The arm of a stone gripper is a welded box that hangs from a floor plate, and this is its outer wall, between two side plates 74.6 mm apart and with the opposite wall's middle 87 mm away. Measured down from the floor, a pad presses on the stone with 19 kN at 388 mm; the pad's screws, and a 24 mm sensor at 332 mm, must be reached from behind. A distance sensor with two M5 screws, 26 mm apart, is mounted on this wall 208 mm down, on one of the two arms; 80 walls are needed a year.

Access sets the length. The sensor behind the pad begins 320 mm below the floor, so the wall stops at 311 mm and leaves the arm's lower end open for keys and cable.

The thickness comes from bending. At the floor the moment is 19 kN × 388 mm = 7.4 kN m. Even if the two walls carried all of it, without the sides, each would take 7.4 kN m / 87 mm = 85 kN. On 74.6 x 12.7 mm that is 90 MPa, comfortable for S355.

The plate is a plain laser-cut rectangle that fits between the sides. Its edges are broken before welding. The two M5 holes are tapped afterwards, so that heat doesn't pull them. Both arms get them, although only one has the sensor: one drawing is cheaper than two.

The model, in OpenSCAD:

```openscad
// Arm back. The origin is midway between the sensor's two screws, 208 mm below the floor; y points up and z outward.
// The constants for heights count from the middle of the gripper's beam, 82.2 mm above the floor's underside.

$fn = 96;

T13 = 12.7;
T25 = 25.4;
SWITCH_HOLES = 26;
WEB_H = 76.2;
GRIP_TOP = WEB_H / 2 + T13;
SLEEVE_BOTTOM = -GRIP_TOP - 6;
ARM_W = 100;
ARM_TOP = SLEEVE_BOTTOM - T25;
ARM_KNEE = -393;
STONE_SENSOR_Z = -290;

function both(size) = [-size / 2, size / 2];

module holes(points, d) {
    for (p = points)
        translate(p) circle(d = d);
}

module panel(xs, ys) {
    translate([xs[0], ys[0]])
        square([xs[1] - xs[0], ys[1] - ys[0]]);
}

module back() {
    linear_extrude(T13)
        difference() {
            panel(both(ARM_W - 2 * T13), [ARM_KNEE - STONE_SENSOR_Z, ARM_TOP - STONE_SENSOR_Z]);
            holes([for (x = both(SWITCH_HOLES)) [x, 0]], 5);
        }
}

back();
```
